A linear rail goes out by parcel with two loose-running blocks of about 35 g each, which must not slide off its ends. This removable stop sits in one of the rail's screw holes: a counterbore 6 mm across and 4.5 deep, its edge chamfered 0.15, with a 3.5 mm hole below. The steel is oiled.

Over the middle of the rail, a block's end offers a solid band from 0.7 to 1.3 mm above the rail's top, which the stop must meet. It must not scratch ground steel or damage the block's rubber end when the parcel is tipped or dropped. The user pulls it out by hand, without tools, before mounting the rail. With two to a rail, 100,000 a year are needed.

A soft plug can grip an oiled hole and take a knock without marking anything, so I choose TPE, injection moulded.

The stem is 6.2 mm in a 6 mm hole, with two beads of 6.5 that concentrate the squeeze. It is hollow, with a 3.4 bore, so its 1.4 mm wall can give as it goes in, and a 0.5 chamfer leads it. At 4 mm long it stops short of the counterbore's floor, and the head seats on the rail. The beads are undercuts, but in this soft material they strip out of the mould.

The head is 8 across, wide enough to cover the chamfered edge, and 2.5 high, which puts its straight rim in front of the block's end and gives fingers a hold. Its top edge is rounded 0.7. Grip in a drop and the pull needed to remove it are to be tested.

The model, in CadQuery:

```python
"""Stop plug. The head's underside lies at z = 0."""

import cadquery as cq

DRAFT = 0.5
PLUG_D, PLUG_H, PLUG_EDGE_R = 8, 2.5, 0.7
STEM_D, STEM_L, STEM_BORE, STEM_LEAD = 6.2, 4, 3.4, 0.5  # squeezed in the counterbore
RING_D, RING_R, RING_DEPTHS = 6.5, 0.5, (1.3, 2.7)  # two beads that grip the oiled hole

plug = cq.Workplane("XY").circle(PLUG_D / 2).extrude(PLUG_H).faces(">Z").edges().fillet(PLUG_EDGE_R)

stem = cq.Workplane("XY").circle(STEM_D / 2).extrude(-STEM_L).faces("<Z").edges().chamfer(STEM_LEAD)
plug = plug.union(stem)

for depth in RING_DEPTHS:
    ring = cq.Solid.makeTorus(RING_D / 2 - RING_R, RING_R, cq.Vector(0, 0, -depth))
    plug = plug.union(cq.Workplane(obj=ring))

bore = (
    cq.Workplane("XY", origin=(0, 0, -STEM_L))
    .circle(STEM_BORE / 2)
    .extrude(STEM_L + PLUG_H / 3, taper=2 * DRAFT)
)
plug = plug.cut(bore)

result = plug
```
